- This piece ties the soft foam body of a toy aircraft to one of its arms. Heights are from the arm's top face.
- The arm is a 5 mm square tube that must not be drilled.
- The foam's underside is at +6.5. The foam is moulded round the piece's upper end, in a solid block up to 17 mm along the arm and 25 mm across it. Nothing may leak into a screw hole.
- From below, a flat strap 2.8 mm thick lies against the tube's underside. Its two 2 x 8 tapping screws stand 11 mm apart, astride the tube, and should squeeze it.
- Load: 2.2 N up or down, from the body in a 5 g landing.
- 120,000 are needed a year.

Foam holds a broad head far better than a pin, so the piece ends in a plate of 8 x 19 x 1.4 mm, 5 mm deep in the foam. Below it two bosses, 5.4 mm across, straddle the tube, and a 2.4 mm web between them sits on it in a notch 5.1 wide.

The bosses end 0.2 mm above the tube's underside. The strap therefore meets the tube first, and the screws squeeze it without a hole. Each screw reaches 5 mm into its boss.

The bosses are cored from above as well, to avoid thick lumps that would sink. A 1.4 mm skin stays between the upper core and the screw hole, and keeps the liquid foam out. ABS is strong enough for 2.2 N and takes tapping screws. All the cores lie along the bosses, so a two-part injection mould without slides makes it.

CAD program (build123d, mm):

```python
"""Foam anchor."""

import functools
import math
from build123d import *

ROD_Z = 45
DRAFT = 1  # injection mouldings
FINE_DRAFT = 0.75  # the web
LEAD_IN = 0.3
FOAM_BOTTOM = 54
ANCHOR_DEPTH = 5
ANCHOR_HEAD = (8, 19)
ANCHOR_BOSS = 5.4
ANCHOR_CORE = 3.5
ANCHOR_WEB = 2.4
ROD = 5
ROD_UNDER, ROD_OVER = ROD_Z - ROD / 2, ROD_Z + ROD / 2
STRAP_T = 2.8
STRAP_PITCH = 11
STRAP_GAP = 0.2
WALL = 1.4
BIG_PILOT = 1.6
BIG_SCREW_L = 8
CHANNEL_W = 5.1


def slope(angle):
    return math.tan(math.radians(angle))


def drafted(sketch, z0, z1, angle, neutral=None):
    """A prism of a flat sketch from z0 to z1. It has the sketch's size at z0 (or at neutral), and narrows toward z1."""
    with BuildPart() as prism:
        extrude(Pos(0, 0, z0) * sketch, z1 - z0, dir=(0, 0, 1))
        sides = [f for f in prism.faces() if abs(f.normal_at().Z) < 0.5]
        draft(sides, Plane((0, 0, z0 if neutral is None else neutral), z_dir=(0, 0, z1 - z0)), angle)
    return prism.part


def turned(points):
    """A half section (r, z) revolved about z."""
    with BuildPart() as ring:
        with BuildSketch(Plane.XZ):
            Polygon(*points, align=None)
        revolve(axis=Axis.Z)
    return ring.part


def boss(x, y, d, z0, z1, angle=DRAFT):
    """A round boss or pin, d across at z0, that narrows toward z1."""
    r0, r1 = d / 2, d / 2 - abs(z1 - z0) * slope(angle)
    return Pos(x, y) * turned([(0, z0), (r0, z0), (r1, z1), (0, z1)])


def pilot(x, y, d, z0, z1, angle=0):
    """A cored hole from its mouth at z0 to z1, with a lead-in; a deep one has draft, and is d across half way down."""
    way, lean = math.copysign(LEAD_IN, z1 - z0), abs(z1 - z0) / 2 * slope(angle)
    return Pos(x, y) * turned([(0, z0), (d / 2 + lean + LEAD_IN, z0), (d / 2 + lean, z0 + way), (d / 2 - lean, z1), (0, z1)])


def strap_screws():
    """Where a strap's two screws stand, to each side of a rod that runs along x."""
    return [(0, STRAP_PITCH / 2), (0, -STRAP_PITCH / 2)]


@functools.cache
def make_foam_anchor():
    """A saddle that sits on a rod, which runs along x, with two bosses for the strap under it. Its head lies inside the foam.
    The rod is the arm's tube; its top face, from which the brief measures, lies at z = 47.5."""
    foot, head, pilot_end = ROD_UNDER + STRAP_GAP, FOAM_BOTTOM + ANCHOR_DEPTH, ROD_UNDER - STRAP_T + BIG_SCREW_L + 1
    with BuildPart() as anchor:
        with BuildSketch(Plane.XY.offset(head)):
            RectangleRounded(*ANCHOR_HEAD, 2)
        extrude(amount=WALL)
        with BuildSketch(mode=Mode.PRIVATE) as web:
            Rectangle(ANCHOR_WEB, STRAP_PITCH)
        add(drafted(web.sketch, foot, head, -FINE_DRAFT))
        for x, y in strap_screws():
            add(boss(x, y, ANCHOR_BOSS, foot, head, -DRAFT))
            add(boss(x, y, ANCHOR_CORE, head + WALL, FOAM_BOTTOM + WALL), mode=Mode.SUBTRACT)
            add(boss(x, y, BIG_PILOT - 0.1, pilot_end, FOAM_BOTTOM), mode=Mode.SUBTRACT)
            add(pilot(x, y, BIG_PILOT, foot, pilot_end), mode=Mode.SUBTRACT)
        half = CHANNEL_W / 2
        with BuildSketch(Plane.YZ):
            Polygon((-half - LEAD_IN, foot), (half + LEAD_IN, foot), (half + 0.1, foot + LEAD_IN), (half, ROD_OVER), (-half, ROD_OVER), (-half - 0.1, foot + LEAD_IN), align=None)
        extrude(amount=ANCHOR_BOSS, both=True, mode=Mode.SUBTRACT)
    return anchor.part


result = make_foam_anchor()
```
